A laboratory instrument has a blue glow round its screen. This part brings the light from two LED strips to the edge, and lies between the screen's housing and the hood that carries it. Datum: centre of the housing.
- Housing in front: 194 x 183 mm, corners 20 mm. An opening in its back, 120 x 167 mm, cools a small computer and must stay free.
- Hood behind: x = ±85, from 78 mm below to 89 mm above the centre, open in the middle over x = ±73.
- Screws pass from hood to housing at x = ±78, 58 mm below and 54 mm above the centre; they are 2.9 mm thick.
- Cables need a way of 7 x 14 mm at x = ±78, 73 mm above the centre.
- LED strips: 120 mm long, 4 mm wide, 1.5 mm thick, one on each side, shining outward.
- Cleaning is with 70% ethanol, at 15 to 35 °C. 150 pieces a year.

The guide is a flat frame, laser cut from 4 mm PET sheet. PET is clear enough for a glow and withstands ethanol, which can craze acrylic. The thickness equals the strips' width, so they face the edge over their full width.

The outline is 192 x 181 mm, 1 mm inside the housing's edge. At the sides it stands 11 mm beyond the hood, and there the light comes out.

The window is 146 x 167 mm. It leaves the computer's air opening free, and its two upright edges are long enough for the 120 mm strips. From there the light crosses 23 mm of sheet to the outer edge. The bands above and below are 7 mm high and tie the sides together.

Near the top, the window widens to 163 mm over a height of 14 mm. These notches let the cables through, above the ends of the strips. Four 3.4 mm holes pass the screws, which clamp the frame over its full thickness.

The part in OpenSCAD (millimetres):

```openscad
// Light guide. The origin is the centre of the housing, with y up; CABLE_WAY_Z, BEZEL_Z and the heights in BEZEL_POSTS are above the bench.

$fn = 96;

CABLE_WAY = [7, 14];  // for the cables to the screen
CABLE_WAY_X = 78;
CABLE_WAY_Z = 514;
HALO = 4;
HALO_WINDOW = [146, 167];
BEZEL = [194, 183, 15];
BEZEL_Z = 441;
BEZEL_R = 20;
CLEARANCE = 3.4;  // for 2.9 mm screws
BEZEL_POSTS = [for (x = [-78, 78], z = [383, 495]) [x, z]];  // screwed from inside the hood: the screen comes off as a unit

module rounded(w, h, r) {
    offset(r = r)
        square([w - 2 * r, h - 2 * r], center = true);
}

module bezel_plan(inset) {
    rounded(BEZEL.x - 2 * inset, BEZEL.y - 2 * inset, BEZEL_R - inset);
}

linear_extrude(HALO)
    difference() {
        bezel_plan(1);
        rounded(HALO_WINDOW.x, HALO_WINDOW.y, 4);
        translate([0, CABLE_WAY_Z - BEZEL_Z])
            rounded(2 * CABLE_WAY_X + CABLE_WAY.x, CABLE_WAY.y, 2);
        for (post = BEZEL_POSTS)
            translate([post.x, post.y - BEZEL_Z])
                circle(d = CLEARANCE);
    }
```
